- Carries a car motor's rotor and drives its reduction gear: 380 N m peak, 18,000 rpm, both ways; 150,000 a year.
- Datum: gear-case joint z = 0, motor side positive; mm.
- Driven wheel: 75 teeth, module 1.75, 27° right-hand, z -37 to -7, centres 96.24; ratio 3.26.
- Bearing bores: roller 30, z -56 to -40, floating; ball 50, z 55 to 75, takes thrust; ball 35, z 252 to 269.
- The 50 bearing and its shrunk collar, z 41 to 55, slide on from the gear end.
- Rotor stacks: bore 52, z 112 to 236, two keys 6 wide, 2 high. A 6 mm end plate at each end, with oil grooves; a 7 mm shrink ring from z 242.
- Earthing brush: 30 across, z 272 to 278. Resolver: bore 26, z 282 to 289, 4 mm key.
- Fixed oil tube, 8 outside, enters to z 181.5. Oil must reach end plates and roller bearing, not the resolver.

I make shaft and pinion in one piece, which saves a coupling. 20MnCr5 is forged, turned, gun drilled and hobbed, then case-hardened; the journals are ground.

**Pinion.** The ratio asks for 23 teeth. Their tips measure 48.7 mm, so the 50 mm bearing and its collar pass over them. The teeth are 36 mm wide, 3 mm more than the wheel at each end.

**Strength.** The neck beside the pinion is 38 mm with an 18 mm bore. At 380 N m its torsion is 16 x 380,000 x 38/(π x (38⁴ - 18⁴)) = 37 MPa.

**Thrust.** The helix gives 380/0.0226 x tan 27° = 8.6 kN. A 58 mm shoulder and the shrunk collar pass it to the bearing in both directions.

**Oil.** Spinning oil clings to the bore and runs toward the wider end. The bore is therefore 15 mm under the rotor and 18 mm toward the gear. A 10 mm dam round the tube keeps oil from the resolver. Cross holes of 2 mm feed the end plates.

**Rotor seat.** It is 0.09 mm oversize, with two keyways.

The part in build123d (millimetres):

```python
"""Rotor shaft."""

import math
from functools import cache
from build123d import *

def polar(radius, angle, about=(0, 0)):
    return about[0] + radius * math.cos(math.radians(angle)), about[1] + radius * math.sin(math.radians(angle))


AXIS = (0, 0)
RIB = 4.5
JOURNAL_FIT = 0.015
SHRINK_FIT = 0.09
CHAMFER = 0.8
RELIEF = 0.3
HARD_ROOT = 0.5
FIRST_MODULE = 1.75
FIRST_HELIX = 27
INPUT_TEETH = 23
FIRST_MESH_Z, FIRST_FACE = -22, 30
PINION_OVERHANG = 3
BACKLASH = 0.08  # off each gear of a pair; the flanks stay as hobbed and hardened
INPUT_PINION = (FIRST_MODULE, INPUT_TEETH, -FIRST_HELIX, FIRST_MESH_Z, FIRST_FACE + 2 * PINION_OVERHANG, 0)
END_BEARING, END_BEARING_Z = (35, 72, 17), 252
MID_BEARING, MID_BEARING_Z = (50, 90, 20), 55
PINION_BEARING = (30, 62, 16)
PINION_BEARING_Z = -56
CORE_Z = 112
CORE_LENGTH = 124
CORE_END_Z = CORE_Z + CORE_LENGTH
ROTOR_SEAT_D = 52
ROTOR_BORE = 15
END_PLATE = 6
SHRINK_RING = 7
ROTOR_KEY = (6, 2)
ROTOR_OIL_HOLE_D = 2
GEAR_OIL_BORE, OIL_DAM_D, OIL_DAM_ENDS = 18, 10, (262, 284)
BEARING_COLLAR = (MID_BEARING[0] + JOURNAL_FIT - SHRINK_FIT, 64, 14)
RESOLVER_Z = 282
RESOLVER_SEAT_D = 26
RESOLVER_FIT = 0.02
RESOLVER_KEY = (4, 1)
WAVE_SPRING, EARTHING_RING = (62, 71, 3), (30, 50, 6)
END_SHOULDER_Z = END_BEARING_Z + END_BEARING[2] + WAVE_SPRING[2]
SHAFT_END_Z = 292


def outline(corners):
    """A face through corners (x, y), or (x, y, radius) where they are rounded."""
    points, runs, edges = [Vector(c[0], c[1]) for c in corners], [], []
    for k, (corner, point) in enumerate(zip(corners, points)):
        radius = corner[2] if len(corner) > 2 else 0
        if not radius:
            runs.append([point])
            continue
        back, on = (points[k - 1] - point).normalized(), (points[(k + 1) % len(points)] - point).normalized()
        half = math.acos(back.dot(on)) / 2
        reach, rise = radius / math.tan(half), radius / math.sin(half) - radius
        runs.append([point + back * reach, point + (back + on).normalized() * rise, point + on * reach])
    for run, following in zip(runs, runs[1:] + runs[:1]):
        if len(run) == 3:
            edges.append(Edge.make_three_point_arc(*run))
        edges.append(Edge.make_line(run[-1], following[0]))
    return Face(Wire(edges))


def belt(circles, grow=0):
    """The face inside a belt that runs anticlockwise round circles (x, y, radius); a negative radius bends it in."""
    wheels, spans, edges = [(Vector(x, y), r + grow) for x, y, r in circles], [], []
    for (a, ra), (b, rb) in zip(wheels, wheels[1:] + wheels[:1]):
        out = (b - a).normalized().rotate(Axis.Z, -math.degrees(math.acos((ra - rb) / (b - a).length)))
        spans.append((a + out * ra, b + out * rb))
    for (start, end), following in zip(spans, spans[1:] + spans[:1]):
        edges += [Edge.make_line(start, end), Edge.make_tangent_arc(end, end - start, following[0])]
    return Face(Wire(edges))


def disc(radius, at=AXIS):
    return Face(Wire.make_circle(radius, Plane(origin=(*at, 0))))


def strip(start, end, width=RIB):
    return belt([(*start, width / 2), (*end, width / 2)])


def prism(face, foot, tip, draft=0, edge=0, true_at=None):
    """A face drawn from level foot to level tip. It narrows toward the tip by draft, where its edge may be rounded,
    and has the face's size at the tip, or at level true_at."""
    way = Vector(0, 0, math.copysign(1, tip - foot))
    solid = Solid.extrude(face.translate((0, 0, foot)), (0, 0, tip - foot))
    if draft:
        sides = solid.faces().filter_by(Plane.XY, reverse=True)
        solid = solid.draft(sides, Plane((0, 0, tip if true_at is None else true_at), z_dir=way), draft)
    if edge:
        solid = solid.fillet(edge, solid.faces().filter_by(Plane.XY).sort_by(Axis((0, 0, 0), way))[-1].edges())
    return solid


def listed(*items):
    return [one for item in items for one in (item if isinstance(item, list) else [item])]


def pocket(faces, mouth, floor, draft=0, edge=0, on=Plane.XY):
    """Pockets that have the faces' size at their mouth."""
    return [prism(face, mouth, floor, draft, edge, true_at=mouth).move(on.location) for face in listed(faces)]


def holes(places, diameter, mouth, floor, on=Plane.XY):
    return pocket([disc(diameter / 2, place) for place in places], mouth, floor, on=on)


def turned(profile, at=AXIS):
    """Corners (radius, z) or (radius, z, fillet), revolved about an axis along z."""
    section = Plane(origin=(*at, 0), x_dir=(1, 0, 0), z_dir=(0, -1, 0)) * outline(profile)
    return Solid.revolve(section, 360, Axis((*at, 0), (0, 0, 1)))


def join(*features):
    add(listed(*features))


def cut(*features):
    add(listed(*features), mode=Mode.SUBTRACT)


def shaft_profile(start, steps, stock=0):
    """Corners of a shaft through steps (diameter, to level, kind). Edges are chamfered but for the teeth's, corners rounded,
    and a ground step, on which the stock lies, ends in a relief at its shoulder."""
    radii, levels, profile = [0, *(step[0] / 2 for step in steps), 0], [start, *(step[1] for step in steps)], []
    for k, (diameter, _, kind) in enumerate(steps):
        radius, ends, way = diameter / 2, [], math.copysign(1, levels[-1] - start)
        skin = radius + (stock if kind == "ground" else 0)
        for level, neighbour, inward in ((levels[k], radii[k], way), (levels[k + 1], radii[k + 2], -way)):
            if kind == "teeth":
                ends.append([(radius, level)])
            elif neighbour < radius:
                ends.append([(radius - CHAMFER, level), (skin, level + inward * (CHAMFER + skin - radius))])
            elif kind == "ground":
                floor = radius - RELIEF
                ends.append([(floor, level, 1), (floor, level + inward * 1.4), (skin, level + inward * (1.4 + 4 * (skin - floor)))])
            else:
                ends.append([(radius, level, 1)])
        profile += ends[0] + ends[1][::-1]
    return profile


def solid_of(profile):
    """A profile's body, closed to the axis at both ends."""
    return turned([(0, profile[0][1]), *profile, (0, profile[-1][1])])


def facing(origin, angle):
    """A plane whose z points across the shafts at that angle, and whose y runs along them."""
    return Plane(origin=origin, x_dir=(*polar(1, angle + 90), 0), z_dir=(*polar(1, angle), 0))


def toothed(teeth, flank, root_r=None):
    """The outline of a gear with a tooth on +x; flank lists (radius, half of the tooth's angle) from root to tip.
    The gaps are rounded down to root_r."""
    edges = []
    for k in range(teeth):
        middle = 360 * k / teeth
        rise, fall = ([Vector(*polar(r, middle + side * a)) for r, a in flank] for side in (-1, 1))
        following = polar(flank[0][0], middle + 360 / teeth - flank[0][1])
        edges += [Edge.make_spline(rise), Edge.make_three_point_arc(rise[-1], polar(flank[-1][0], middle), fall[-1]),
                  Edge.make_spline(fall[::-1]),
                  Edge.make_three_point_arc(fall[0], polar(root_r or flank[0][0], middle + 180 / teeth), following)]
    return Face(Wire(edges))


def pitch_radius(module, teeth, helix):
    return module * teeth / 2 / math.cos(math.radians(helix))


def tooth_step(gear, height):
    """The step of a shaft under a gear, at that many modules above the middle of its teeth."""
    module, teeth, helix, middle_z, width, shift = gear
    return 2 * (pitch_radius(module, teeth, helix) + (height + shift) * module), middle_z + width / 2, "teeth"


def involute(gear, foot, pressure_angle=20, backlash=BACKLASH):
    """A flank, from foot modules above the middle of the tooth to its tip."""
    module, teeth, helix, _, _, shift = gear
    pitch_r, slope = pitch_radius(module, teeth, helix), math.tan(math.radians(pressure_angle))
    pressure, flank = math.atan(slope / math.cos(math.radians(helix))), []
    at_base = (math.pi / 2 + 2 * shift * slope) / teeth - backlash / 2 / pitch_r + math.tan(pressure) - pressure
    for height in (foot, -0.7, -0.35, 0.1, 0.55, 1):
        radius = tooth_step(gear, height)[0] / 2
        roll = math.acos(min(1, pitch_r * math.cos(pressure) / radius))
        flank.append((radius, math.degrees(at_base - math.tan(roll) + roll)))
    return flank


def helical(gear):
    """Teeth with round roots, and one on +x at the middle of the width; a positive helix is right-handed."""
    module, teeth, helix, middle_z, width, _ = gear
    twist = math.degrees(width * math.tan(math.radians(helix)) / pitch_radius(module, teeth, helix))
    section = toothed(teeth, involute(gear, -1), tooth_step(gear, -1.25)[0] / 2)
    face = section.rotate(Axis.Z, -twist / 2).translate((0, 0, middle_z - width / 2))
    return Solid.extrude_linear_with_rotation(face, (0, 0, middle_z - width / 2), (0, 0, width), twist)


OIL_STEP_Z, ROTOR_OIL_HOLES = CORE_Z - 8, [(0, CORE_Z - 1.5), (0, CORE_END_Z + 1.5)]
ROTOR_KEYWAY, ROTOR_KEYWAY_FLOOR = [(0, END_BEARING_Z + 2), (0, CORE_Z - 2)], ROTOR_SEAT_D / 2 - ROTOR_KEY[1] - HARD_ROOT
RESOLVER_KEYWAY, RESOLVER_KEYWAY_FLOOR = [(0, SHAFT_END_Z + 3), (0, RESOLVER_Z)], RESOLVER_SEAT_D / 2 - RESOLVER_KEY[1] - HARD_ROOT
BEARING_COLLAR_Z = MID_BEARING_Z - BEARING_COLLAR[2]


def rotor_shaft_steps(tooth_height):
    collar_z = CORE_Z - END_PLATE
    return [
        (PINION_BEARING[0] + JOURNAL_FIT, PINION_BEARING_Z + PINION_BEARING[2], "ground"),
        tooth_step(INPUT_PINION, tooth_height), (38, BEARING_COLLAR_Z - 1, "turned"),
        (MID_BEARING[0] + JOURNAL_FIT, MID_BEARING_Z + MID_BEARING[2], "ground"), (58, collar_z - 6, "turned"), (64, collar_z, "turned"),
        (ROTOR_SEAT_D + SHRINK_FIT, CORE_END_Z + END_PLATE + SHRINK_RING, "ground"), (43, END_BEARING_Z, "turned"),
        (END_BEARING[0] + JOURNAL_FIT, END_SHOULDER_Z - 2, "ground"), (EARTHING_RING[0], RESOLVER_Z, "ground"),
        (RESOLVER_SEAT_D + RESOLVER_FIT, SHAFT_END_Z, "ground"),
    ]


def rotor_oil_way():
    """As corners (radius, z), with the drills' points."""
    (gear_r, rotor_r, dam_r), (dam_start, dam_end) = (d / 2 for d in (GEAR_OIL_BORE, ROTOR_BORE, OIL_DAM_D)), OIL_DAM_ENDS
    return [(gear_r, PINION_BEARING_Z), (gear_r, OIL_STEP_Z), (rotor_r, OIL_STEP_Z + 0.6 * (gear_r - rotor_r)), (rotor_r, dam_start),
            (dam_r, dam_start + 0.6 * (rotor_r - dam_r)), (dam_r, dam_end - 0.6 * (rotor_r - dam_r)), (rotor_r, dam_end),
            (rotor_r, SHAFT_END_Z - CHAMFER), (rotor_r + CHAMFER, SHAFT_END_Z)]


@cache
def make_rotor_shaft():
    """Hollow, and in one with the input pinion. The spinning oil lies on the wall and runs toward the wider bore: a dam round the
    feed tube keeps it from the resolver, part leaves at the end plates, and the rest spills over the step and out of the far end,
    through the pinion's bearing into the first mesh."""
    with BuildPart() as shaft:
        join(solid_of(shaft_profile(PINION_BEARING_Z, rotor_shaft_steps(-1.3))))
        cut(
            holes(ROTOR_OIL_HOLES, ROTOR_OIL_HOLE_D, 30, -30, on=facing((0, 0, 0), 90)),
            *(pocket(strip(*ROTOR_KEYWAY, ROTOR_KEY[0]), 30, ROTOR_KEYWAY_FLOOR, 0, HARD_ROOT, on=facing((0, 0, 0), a)) for a in (0, 180)),
            pocket(strip(*RESOLVER_KEYWAY, RESOLVER_KEY[0]), 30, RESOLVER_KEYWAY_FLOOR, 0, HARD_ROOT, on=facing((0, 0, 0), 0)),
        )
        join(helical(INPUT_PINION))
        cut(solid_of(rotor_oil_way()))
    return shaft.part


result = make_rotor_shaft()
```
